This shaft winds up the strap that carries a patient. Lengths count from its middle.

- Strap: 38 × 1.3 mm, 2.7 m fully wound, with a sewn eye for a loose pin of 8 × 40 mm. It pulls with 2.0 kN, 3.0 kN at proof. It must be changed without taking the winch apart.
- The full roll may reach a radius of 42 mm.
- Two gears flank the strap, from 20.5 to 30.5 mm on each side. Their bores are hexagons, 22 mm across flats, with 0.6 mm corner radii. Their teeth must line up within 0.02 mm at a radius of 49.5 mm, without play.
- Torque: 80 N m, 120 N m at proof, which one gear alone must be able to pass on.
- Two 6804 bearings (20 × 32 × 7 mm) sit at 37 to 44 mm.
- Yearly need: 500.

The shaft is turned from C45, then milled for gears and strap.

**Core.** It is 44 mm across and 41 mm long, so it is also the shoulder for both gears. The full roll reaches √(22² + 2,700 × 1.3 / π) = 40 mm.

**Strap.** A slot of 6 × 39 mm goes right through the core. The flat eye is pushed through it and takes its pin on the far side, and the pull draws both back into a 12 mm wide pocket. The pin then lies below the core's surface, and the gears' faces keep it from sliding out. No gear has to come off. The strap bends over the edges of slot and pocket, and sharp ones could cut it. The pocket's long edges, onto which the roll presses the strap, therefore have a radius of 1 mm. The slot's edges have 0.5 mm all round: they run on into its round ends, which lie only 1 mm from the gears, and there a radius of 1 mm would leave a knife edge. At the slot 0.5 mm is enough, as at least three turns stay on the core while a patient hangs in the strap, and their friction takes most of the pull.

**Gears.** The hexagons measure 22.04 mm, a press fit without play. Their corners are turned off to 25 mm to clear the bores' radii. Both hexagons are milled in one clamping, which lines up the teeth. If the jaws gripped the first one's flats for the second, these 12 mm wide flats would have to sit true within 0.02 × 12 / 49.5 = 0.005 mm. The proof torque on one hexagon gives about 57 MPa, taken on a 22 mm round.

**Bearings.** The seats are 20 mm and end at 44 mm.

CAD program (FreeCAD, mm):

```python
"""Spool shaft. The strap's flat eye is pushed through the core and takes a loose pin, so it is changed with the winch shut."""

import math

import FreeCAD as App
import Part
from FreeCAD import Vector

B6804 = (20, 32, 7)
BEARING_FIT = 0.01
GEAR_T = 10
CORE_D = 44
CORE_L = 41
HEX = 22
HEX_PRESS = 0.04
HEX_CORNERS_D = 25
HEX_LEAD_IN = 2
STRAP_POCKET_W = 12
STRAP_POCKET_R = 11.5
STRAP_SLOT_W = 6
STRAP_SLOT_L = 39
STRAP_POCKET_ROUND = 1  # the strap bends over these edges
STRAP_SLOT_ROUND = 0.5  # the slot's ends lie only 1 mm from the gears
SEAT_Y = 44


def rims(part):
    """The circle at each end of a round piece."""
    return [e for e in part.Edges if isinstance(e.Curve, Part.Circle)]


def along_z(part):
    """The straight edges parallel to Z."""
    return [
        e for e in part.Edges
        if isinstance(e.Curve, (Part.Line, Part.LineSegment))
        and abs(e.BoundBox.ZLength - e.Length) < 1e-3
    ]


GEAR_FACE = CORE_L / 2 + GEAR_T


def rod(diameter, length, chamfer):
    """A round bar along Z, centred on the origin, with both ends chamfered."""
    bar = Part.makeCylinder(diameter / 2, length, Vector(0, 0, -length / 2))
    return bar.makeChamfer(chamfer, rims(bar))


def hex_prism():
    corner_r = (HEX + HEX_PRESS) / 2 / math.cos(math.radians(30))
    points = []
    for i in range(6):
        a = math.radians(30 + 60 * i)
        points.append(Vector(corner_r * math.cos(a), corner_r * math.sin(a), -GEAR_FACE))
    face = Part.Face(Part.makePolygon(points + [points[0]]))
    return face.extrude(Vector(0, 0, 2 * GEAR_FACE))


def strap_slot():
    x = -CORE_D
    r = STRAP_SLOT_W / 2
    z = STRAP_SLOT_L / 2 - r
    outline = [
        Part.LineSegment(Vector(x, r, -z), Vector(x, r, z)),
        Part.Arc(Vector(x, r, z), Vector(x, 0, z + r), Vector(x, -r, z)),
        Part.LineSegment(Vector(x, -r, z), Vector(x, -r, -z)),
        Part.Arc(Vector(x, -r, -z), Vector(x, 0, -z - r), Vector(x, r, -z)),
    ]
    face = Part.Face(Part.Wire([c.toShape() for c in outline]))
    return face.extrude(Vector(2 * CORE_D, 0, 0))


# The core is turned so that its seam falls in the strap pocket
core = Part.makeCylinder(CORE_D / 2, CORE_L, Vector(0, 0, -CORE_L / 2))
core = core.rotated(Vector(0, 0, 0), Vector(0, 0, 1), 180)
gear_seats = rod(HEX_CORNERS_D, 2 * GEAR_FACE - 0.4, HEX_LEAD_IN).common(hex_prism())
shaft = rod(B6804[0] + BEARING_FIT, 2 * SEAT_Y, 0.6)
part = core.multiFuse([gear_seats, shaft]).removeSplitter()

pocket = Part.makeBox(
    CORE_D, STRAP_POCKET_W, CORE_L,
    Vector(-STRAP_POCKET_R - CORE_D, -STRAP_POCKET_W / 2, -CORE_L / 2),
)
part = part.cut(pocket).cut(strap_slot()).removeSplitter()

part = part.makeFillet(
    STRAP_POCKET_ROUND,
    [e for e in along_z(part) if e.CenterOfMass.x < -STRAP_POCKET_R - 1],
)
# The slot's long edges, at both its mouths; the rounding runs on round its ends
part = part.makeFillet(
    STRAP_SLOT_ROUND,
    [e for e in along_z(part) if abs(e.Length - STRAP_SLOT_L + STRAP_SLOT_W) < 0.1],
)

result = part
Part.show(result)
```
